A toy robot's head swings on a neck axle. Between body and head we need a wide collar that bears this axle and hides the gap.

Datum: the deck's top, on the neck's axis.

1. Four snap pins stand up from the deck at x = ±12, y = ±12 mm. They suit 4.9 mm holes through 7.8 mm, with 0.8 mm recesses 6.2 mm across at both ends.
2. The axle is a cross axle, 4.7 mm over the tips, and swings 33° each way about 1.2 times a second. A bush on it lies just below the datum. The turning neck starts at 20.2 mm and may rest on your piece; head and neck weigh about 60 g.
3. The neck is 30.4 mm across; the head's underside is 37 mm up.
4. Panels and posts around leave a radius of 34 mm.
5. Two lamp leads pass up at x = 20, y = 0. Each ends in a plug of 3.4 x 3 mm, threaded one after the other.

50,000 a year. Dry, fitted by hand.

The axle needs a long bearing and the gap a wide rim, so the collar is a flat floor with a hub in the middle and a rim round its edge, in one ABS moulding. The hub is 19.9 mm high and ends just below the neck, which settles on it. Its bore is 4.9 mm in the middle and widens to 5.2 mm at both ends, so that two cores can meet there. The price is that the neck can rock by up to about 1.5°.

The four pin holes are 0.2 mm longer toward the hub than across. Across, they centre the hub on the pins; along, they forgive the mould's shrinkage.

The rim rises to 26 mm, above the neck's lower edge and 11 mm below the head. Walls are about 1.4 mm and the floor 1.6 mm. Five ribs bring the diameter to 67.4 mm, inside the 68 mm allowed. An 8 mm hole in the floor passes one plug beside the other's lead.

The part in FreeCAD (millimetres):

```python
"""Collar. A ribbed rim; its hub is the neck's bearing, and four slots that point at it centre it on the deck's pins."""

import math
import FreeCAD as App
import Part
from FreeCAD import Vector

U = 8  # hole and stud pitch
GAP = 0.1  # each element stays this far inside its cell of the grid
THICK = U - 2 * GAP
HOLE_D, RECESS_D, RECESS, HOLE_EASE = 4.9, 6.2, 0.8, 0.2
WALL = 1.4
INSIDE_R = WALL / 2  # where a wall meets a floor inside a moulding
DRAFT, DEEP_DRAFT = 0.6, 1.2  # degrees
COLLAR_PINS = [(x, y) for x in (-1.5 * U, 1.5 * U) for y in (-1.5 * U, 1.5 * U)]
COLLAR_RUN = 0.2  # its pin holes are this much longer toward the hub, so a pin's lips catch whichever way they stand
COLLAR_LEAD_X, COLLAR_LEAD_D = 2.5 * U, 8  # passes one eye's plug beside the other's lead
COLLAR_D, COLLAR_RIB_D, COLLAR_H, COLLAR_HUB_H = 63, 67.4, 26, 20
COLLAR_RIBS = (10.4, 13.8, 16.4, 19, 25)
O = Vector(0, 0, 0)
Z = Vector(0, 0, 1)


def bearing_to(a, b):
    return math.degrees(math.atan2(b[1] - a[1], b[0] - a[0]))


def outline(points, y=0):
    """A face through points (x, z), upright at this y."""
    corners = [Vector(x, y, z) for x, z in points]
    return Part.Face(Part.makePolygon(corners + corners[:1]))


def turned(profile, angle=360):
    """Revolves points (radius, z) about z."""
    return outline(profile).revolve(O, Z, angle)


def aimed(profile, run, centre, target):
    """A short slot about `centre` that points at `target`: it locates across, and lets two mouldings shrink unequally.

    The profile gives its half width as points (radius, z), from the bottom up.
    """
    middle = outline(profile + [(-x, z) for x, z in reversed(profile)], -run / 2).extrude(Vector(0, run, 0))
    end = turned([(0, profile[0][1])] + profile + [(0, profile[-1][1])], 180).translated(Vector(0, run / 2, 0))
    slot = middle.fuse([end, end.rotated(O, Z, 180)]).removeSplitter()
    return slot.rotated(O, Z, bearing_to(centre, target) - 90).translated(Vector(centre[0], centre[1], 0))


def drafted(d, centre, start, end):
    """A round boss from z = start to z = end, narrowing on the way."""
    height = abs(end - start)
    way = Vector(0, 0, end - start)
    return Part.makeCone(d / 2, d / 2 - height * math.tan(math.radians(DRAFT)), height, Vector(centre[0], centre[1], start), way)


def round_corners(piece, *levels):
    """Rounds the corners that lie at these heights inside a round element."""
    edges = [e for e in piece.Edges if isinstance(e.Curve, Part.Circle) and any(abs(e.CenterOfMass.z - z) < GAP / 2 for z in levels)]
    return piece.makeFillet(INSIDE_R, edges)


r, rib, floor = COLLAR_D / 2, COLLAR_RIB_D / 2, THICK - 1.6
ribs = [p for z in COLLAR_RIBS for p in ((r, z - 0.8), (rib - 0.3, z - 0.55), (rib, z), (rib - 0.3, z + 0.55), (r, z + 0.8))]
collar = turned([(0, floor), (r - WALL, floor), (r - WALL + GAP, 3), (r, 3), *ribs, (r, COLLAR_H), (r - WALL + GAP, COLLAR_H), (r - WALL - GAP, THICK), (0, THICK)])
bosses = [drafted(THICK + 0.4, centre, floor, 0) for centre in [(0, 0)] + COLLAR_PINS]
hub = drafted(THICK + 0.4, (0, 0), THICK, COLLAR_HUB_H - GAP)
collar = collar.fuse(bosses + [hub]).removeSplitter()
collar = round_corners(collar, floor, THICK)

bore = turned([(0, 0), (HOLE_D / 2 + 0.16, 0), (HOLE_D / 2, COLLAR_HUB_H / 2), (HOLE_D / 2 + 0.16, COLLAR_HUB_H), (0, COLLAR_HUB_H)])

# half of a pin hole's width: recess, eased edge and hole, then the same from the other face
recess_r = (RECESS_D + 0.04) / 2
lower = [
    (recess_r, 0),
    (recess_r - RECESS * math.tan(math.radians(DEEP_DRAFT)), RECESS),
    (HOLE_D / 2 + HOLE_EASE, RECESS),
    (HOLE_D / 2, RECESS + HOLE_EASE),
]
pin_hole = lower + [(x, THICK - z) for x, z in reversed(lower)]
pin_holes = [aimed(pin_hole, COLLAR_RUN, centre, (0, 0)) for centre in COLLAR_PINS]

lead = Part.makeCylinder(COLLAR_LEAD_D / 2, U, Vector(COLLAR_LEAD_X, 0, 0))

result = collar.cut([bore, lead] + pin_holes)
Part.show(result)
```
